- Moving contact of one pole: it joins two fixed tips and breaks the circuit at both. 250 A, and 3.6 kA for 1 s.
- Datum: rotor axis; v up, f forward, contacts closed.
- The fixed tips' faces lie at v 27, f -9 and at v -27, f 9. A moving tip of 8 x 8 x 2 mm is brazed on opposite each.
- The rotor's window is 8.3 mm wide and 13.7 mm high at the axis. A 3 mm pivot pin on the axis floats 0.7 mm each way.
- Four springs of 39 N pull on two 3 mm pins, at v 11.2, f -4 and at v -11.2, f 4. They give 25 N at each tip.
- It opens by 24°, to a gap of at least 8 mm. Beyond v ±25 it swings through notches 11 mm wide, narrowing 33.5 mm from the axis.
- 200,000 a year, four per switch.

The bridge carries the full current through a narrow rotor window, so it needs a compact section of a good conductor. Copper, 8 mm thick and 12 mm high, fits the window and leaves room to float. At a pin hole (12 - 3.1) x 8 = 71 mm² remains, or 3.5 A/mm².

At 200,000 a year the outline is blanked from 8 mm strip. The three 3.1 mm holes are drilled, because they are much smaller than the strip's thickness.

The body slopes 10° and runs straight through the axis. Its ends are cut parallel to the fixed tips, so that the contacts meet flat. Both halves are alike after half a turn, so the spring forces balance and the bridge fits either way round.

A blanked edge is neither flat nor square enough to braze on. I mill a seat at each end, which leaves a 0.6 mm step that locates the tip. The copper is silvered after brazing.

CAD program (OpenSCAD, mm):

```openscad
// Contact bridge.

$fn = 96;
eps = 0.01;

FLOOR = 3;
SPLIT = 26;
BAR_T = 3;
BAR_R = 4.5;
U_TOP = FLOOR + 2 * BAR_R + BAR_T;
TIP = 8;
TIP_T = 2;
TIP_V = 27;
TIP_SEAT = U_TOP + 2 * TIP_T - SPLIT;
BRIDGE_T = 8;
BRIDGE_H = 12;
CLOSED = -10;
SEAT_STEP = 0.6;

function turned(x, y, angle) =
    [x * cos(angle) - y * sin(angle), x * sin(angle) + y * cos(angle)];

function corner(point, radius) = [point.x, point.y, radius];

CRANK_ANGLE = 38;
CONTACT_SPAN = 16;
CONTACT_ARM = 8.8;
DOWEL_HOLE = 3.1;
BRIDGE_PIN = turned(CONTACT_SPAN / 2, -CONTACT_ARM, CRANK_ANGLE);
BRIDGE_ARM = [
    corner(turned(17, -BRIDGE_H / 2, CLOSED), 2),
    [20.5, TIP_SEAT - SEAT_STEP, 2],
    [32.3, TIP_SEAT - SEAT_STEP, 1.6],
    corner(turned(32, 3, CLOSED), 2),
    corner(turned(26, BRIDGE_H / 2, CLOSED), 4)
];
BRIDGE = concat(BRIDGE_ARM, [for (c = BRIDGE_ARM) [-c.x, -c.y, c.z]]);
BRIDGE_HOLES = [for (s = [0, 1, -1]) turned(s * BRIDGE_PIN.x, s * BRIDGE_PIN.y, CLOSED)];

// The arc that rounds corner p, between its neighbours before and after.
function arc(before, p, after, r) =
    let (
        a = (before - p) / norm(before - p),
        b = (after - p) / norm(after - p),
        half = acos(a * b) / 2,
        centre = p + (a + b) / norm(a + b) * r / sin(half),
        from = p + a * r / tan(half) - centre,
        start = atan2(from.y, from.x),
        sweep = sign(cross(b, a)) * (180 - 2 * half),
        steps = ceil(abs(sweep) * $fn / 360)
    )
    [for (i = [0:steps]) centre + r * [cos(start + sweep * i / steps), sin(start + sweep * i / steps)]];

function rounded(corners) =
    let (n = len(corners), points = [for (c = corners) [c.x, c.y]])
    [for (i = [0:n - 1])
        each arc(points[(i + n - 1) % n], points[i], points[(i + 1) % n], corners[i].z)];

// A flat piece on z = 0, from its corners [x, y, radius] and holes [centre, diameter].
module plate(corners, thickness, holes = []) {
    linear_extrude(thickness)
        difference() {
            polygon(rounded(corners));
            for (hole = holes)
                translate(hole[0])
                    circle(d = hole[1]);
        }
}

module bridge() {
    difference() {
        plate(BRIDGE, BRIDGE_T, [for (p = BRIDGE_HOLES) [p, DOWEL_HOLE]]);
        for (angle = [0, 180])
            rotate(angle)
                translate([TIP_V - TIP / 2, TIP_SEAT - 2 * SEAT_STEP, -eps])
                    cube([2 * TIP, 2 * SEAT_STEP, BRIDGE_T + 2 * eps]);
    }
}

bridge();
```
